A guide robot's sloping chest needs a frame for its black glass and touchscreen, 500 a year. The datum is the middle of the lit area's top edge on the glass face, y up the slope and z outward. The glass, in truth 2 mm acrylic, is rounded below, x = ±174 mm, y = 15 to -174; the display's 217 x 136 mm face lies flush with it, with a wider frame from z = -5.3 back. A bracket behind, at z = -17, has screw holes at (±127, -38) and (±127, -105). The body's skin meets the plane z = -36 at x = ±189 and, at the foot, y = -182; the shoulder cover joins along a slanted plane from y = 25 in front to y = 7 at z = -36. A flat camera, 100 wide, looks out through the foot at z = -25.

The piece has to blend a flat glass outline into a curved body, which a mould does in one go. It is ABS, moulded black so that scratches don't show another colour, 3 mm thick.

The glass lies in a 2 mm recess with 0.3 mm of play, inside a 5.7 mm rim that guards its edge. Behind it, 3 mm of wall just fits ahead of the display's frame. The opening is 218 x 137, half a millimetre round the display.

Above the glass the rim is a band 9.5 mm wide. Left solid, it would be 5 mm thick, 2 mm more than the walls, and apt to sink in plain view as it cools. So it is hollowed 2 mm from behind, from y = 18.3 up to the shoulder joint, which leaves 3 mm there too.

From the rim the walls spread to the body's skin. That slant, about 3° at the foot and 14° at the sides, is also the draft, with the mould opening square to the glass. Only the camera's 104 x 10 slot lies across that direction, so a slide forms it, with a shallow scoop round it. Four bosses reach back to the bracket and take 3.5 mm thread-forming screws.

CAD program (build123d, mm):

```python
"""Chest fascia."""

import math
from functools import cache
from build123d import *

PLAN_POWER = 3.6  # base and body are superellipses in plan
WALL = 3  # large covers
SEAM = 0.5
DRAFT = 0.75
COVE = WALL / 2  # radius in the mouldings' inside corners
BODY_ROWS = [(234, 222, 267), (654, 212.5, 262), (1074, 196, 257)]  # height, half width, half depth
BODY_TOP = BODY_ROWS[-1][0]
CHEST_ORIGIN, CHEST_LEAN, CHEST_DEPTH = (0, -178, 1090), 37, 36  # top of the lit area
GLASS_X, GLASS_TOP, GLASS_FOOT, GLASS_POWER, GLASS_T, GLASS_RIM = 174, 15, 174, 2.9, 2, 6
SCREEN_W, SCREEN_H, SCREEN_T = 217, 136, 12
CHEST_BOSSES = [(-127, -38), (127, -38), (-127, -105), (127, -105)]
CHIN_SLOT, CHIN_SLOT_Z, CHIN_SCOOP = (104, 10), -25, (150, 16, 1)
SHOULDER = BODY_TOP + CHEST_DEPTH
PILOT = {2.9: 2.4, 3.5: 2.9, 4.2: 3.5}  # thread-forming screws in plastic
UP = (0, 0, 1)
RIGHT = (1, 0, 0)


def sin(angle):
    return math.sin(math.radians(angle))


def cos(angle):
    return math.cos(math.radians(angle))


def tan(angle):
    return math.tan(math.radians(angle))


def polar(r, angle, about=(0, 0)):
    return about[0] + r * cos(angle), about[1] + r * sin(angle)


def oval_points(half_x, half_y, inset, power, angles):
    """Points of a superellipse, moved inward along its normals."""
    points = []
    for angle in angles:
        r = (abs(cos(angle)) ** power + abs(sin(angle)) ** power) ** (-1 / power)
        u, v = polar(r, angle)
        normal = Vector(math.copysign(abs(u) ** (power - 1), u) / half_x, math.copysign(abs(v) ** (power - 1), v) / half_y).normalized()
        points.append((half_x * u - inset * normal.X, half_y * v - inset * normal.Y))
    return points


def rounded(points):
    """A face inside corners (u, v) or (u, v, radius)."""
    runs = []
    for before, corner, after in zip(points[-1:] + points[:-1], points, points[1:] + points[:1]):
        at = Vector(corner[:2])
        a, b = (Vector(before[:2]) - at).normalized(), (Vector(after[:2]) - at).normalized()
        half = a.get_angle(b) / 2
        r = corner[2] if len(corner) > 2 else 0
        runs.append([at + a * (r / tan(half)), at + (a + b).normalized() * (r / sin(half) - r), at + b * (r / tan(half))] if r else [at])
    edges = []
    for run, following in zip(runs, runs[1:] + runs[:1]):
        if len(run) == 3:
            edges.append(Edge.make_three_point_arc(*run))
        if (run[-1] - following[0]).length > 1e-6:
            edges.append(Edge.make_line(run[-1], following[0]))
    face = Face(Wire(edges))
    return face if face.normal_at().Z > 0 else -face


def shifted(points, distance):
    """An open run of corners, moved to its left; radii shrink or grow with it."""
    ways = [(Vector(b[:2]) - Vector(a[:2])).normalized() for a, b in zip(points, points[1:])]
    moved = []
    for corner, a, b in zip(points, ways[:1] + ways, ways + ways[-1:]):
        step = Vector(-a.Y - b.Y, a.X + b.X) * (distance / (1 + a.dot(b)))
        radius = [r - math.copysign(1, a.cross(b).Z) * distance for r in corner[2:]]
        moved.append((corner[0] + step.X, corner[1] + step.Y, *radius))
    return moved


def prism(plane, face, start, end):
    return Solid.extrude(plane.offset(start) * face, plane.z_dir * (end - start))


def side_prism(points, start=-300, end=300):
    """An outline in (y, z), drawn out along x."""
    return prism(Plane.YZ, rounded(points), start, end)


def rod(at, way, d, length, draft=0):
    plane = Plane(origin=at, z_dir=way)
    return Solid.make_cone(d / 2, d / 2 + length * tan(draft), length, plane) if draft else Solid.make_cylinder(d / 2, length, plane)


def boss(at, way, screw, length):
    """A screw boss, from its mouth to its root."""
    return rod(at, way, 2 * screw, length, DRAFT) - rod(at, way, PILOT[screw], length, -0.55)


def obround(length, width, at=(0, 0)):
    return rounded([(at[0] + i * length / 2, at[1] + j * width / 2, width / 2) for i, j in ((-1, -1), (1, -1), (1, 1), (-1, 1))])


def oblong(x0, x1, y0, y1, r=0):
    return rounded([(x0, y0, r), (x1, y0, r), (x1, y1, r), (x0, y1, r)])


def cut(*tools):
    add(list(tools), mode=Mode.SUBTRACT)


def level_edges(form, *heights):
    """The edges that lie level at one of these heights."""
    return form.edges().filter_by(lambda edge: any(all(abs(edge.position_at(u).Z - z) < 0.01 for u in (0, 0.3, 0.6)) for z in heights))


def coved(form, *heights, r=COVE):
    """A form, or the room inside a cover, with its level edges at these heights rounded."""
    return form.solid().fillet(r, level_edges(form, *heights))


def body_size(z):
    """Half width and half depth at a height: a parabola through the three rows."""
    weights = [math.prod((z - other[0]) / (row[0] - other[0]) for other in BODY_ROWS if other is not row) for row in BODY_ROWS]
    return tuple(sum(w * row[k] for w, row in zip(weights, BODY_ROWS)) for k in (1, 2))


CHEST_PLANE = Plane(origin=CHEST_ORIGIN, x_dir=RIGHT, z_dir=(0, -cos(CHEST_LEAN), sin(CHEST_LEAN)))


def chest_y(z, depth=0):
    """Where a plane that lies so deep under the glass reaches a height."""
    return CHEST_ORIGIN[1] + (z - CHEST_ORIGIN[2]) * tan(CHEST_LEAN) + depth / cos(CHEST_LEAN)


def behind_mitre(gap):
    """What lies behind the joint between the fascia and the shoulder cover."""
    low, high = Vector(chest_y(BODY_TOP, CHEST_DEPTH) + gap, BODY_TOP), Vector(chest_y(SHOULDER) + gap, SHOULDER)
    ends = [low + (low - high) * 6, high + (high - low) * 3]
    return side_prism([*[(p.X, p.Y) for p in ends], (400, ends[1].Y), (400, ends[0].Y)])


FAN = [180 + 7.5 * k for k in range(25)]


def shield(points, z, top):
    """A U-shaped run of points, closed by straight sides and a straight top."""
    left, right = points[0], points[-1]
    curve = Edge.make_spline([(x, y, z) for x, y in points], tangents=[(0, -1, 0), (0, 1, 0)])
    corners = [(*right, z), (right[0], top, z), (left[0], top, z), (*left, z)]
    return Wire([curve, *[Edge.make_line(a, b) for a, b in zip(corners, corners[1:])]])


def glass_points(inset):
    return [(x, y + GLASS_TOP - 4) for x, y in oval_points(GLASS_X, GLASS_FOOT + GLASS_TOP - 4, inset, GLASS_POWER, FAN)]


def seat_points(inset):
    """Where the body's skin meets the plane that the fascia sits on, in the chest's own coordinates."""
    points = []
    for x, y in glass_points(0):
        way, near, far = Vector(x, y - GLASS_TOP + 4, 0).normalized(), 100, 300
        for _ in range(30):
            at = Vector(0, GLASS_TOP - 4, -CHEST_DEPTH) + way * ((near + far) / 2)
            p = CHEST_PLANE.from_local_coords(at)
            half_x, half_y = body_size(p.Z)
            inside = abs(p.X / half_x) ** PLAN_POWER + abs(p.Y / half_y) ** PLAN_POWER < 1
            near, far = ((near + far) / 2, far) if inside else (near, (near + far) / 2)
        points.append((at.X, at.Y))
    return shifted(points, inset)


@cache
def fascia_form(inset):
    top, seat = glass_points(inset - GLASS_RIM), seat_points(inset)
    at = lambda z: [(a[0] - (b[0] - a[0]) * z / CHEST_DEPTH, a[1] - (b[1] - a[1]) * z / CHEST_DEPTH) for a, b in zip(top, seat)]
    face = -inset - GLASS_T * bool(inset)
    return Solid.make_loft([shield(at(z), z, 90) for z in (-CHEST_DEPTH - 30, face)], ruled=True)


def glass_face(inset):
    return Face(shield(glass_points(inset), 0, GLASS_TOP - inset))


SCREEN_BACK = -GLASS_T - WALL - SCREEN_T


def chin_slot():
    """The camera's slot, in a shallow scoop."""
    scoop = prism(Plane.XZ, obround(*CHIN_SCOOP[:2], (0, CHIN_SLOT_Z)), GLASS_FOOT - 12, GLASS_FOOT + 60) - Pos(0, CHIN_SCOOP[2], 0) * fascia_form(0)
    return scoop + prism(Plane.XZ, obround(*CHIN_SLOT, (0, CHIN_SLOT_Z)), GLASS_FOOT - 12, GLASS_FOOT + 60)


def screen_opening():
    return oblong(-SCREEN_W / 2 - SEAM, SCREEN_W / 2 + SEAM, -SCREEN_H - SEAM, SEAM, 1)


def band_hollow():
    """Thins the band above the glass from behind, up to the shoulder joint, so that it doesn't sink."""
    x = GLASS_X + 3.5  # leaves about a wall's thickness at the sides
    return coved(prism(Plane.XY, oblong(-x, x, GLASS_TOP + 0.3 + WALL, 30), -10, -WALL), -WALL)


@cache
def make_chest_fascia():
    """The black chest tray that carries the glass and frames the screen."""
    with BuildPart() as fascia:
        add(fascia_form(0))
        split(bisect_by=Plane.XY.offset(-CHEST_DEPTH))
        cut(CHEST_PLANE.to_local_coords(behind_mitre(-SEAM / 2)))
        cut(coved(fascia_form(WALL), -GLASS_T - WALL), prism(Plane.XY, glass_face(-0.3), -GLASS_T, 1), chin_slot())
        cut(prism(Plane.XY, screen_opening(), -10, 0))
        cut(band_hollow())
        add([boss((*at, SCREEN_BACK), UP, 3.5, SCREEN_T + 0.5) for at in CHEST_BOSSES])
    return fascia.part


result = make_chest_fascia()
```
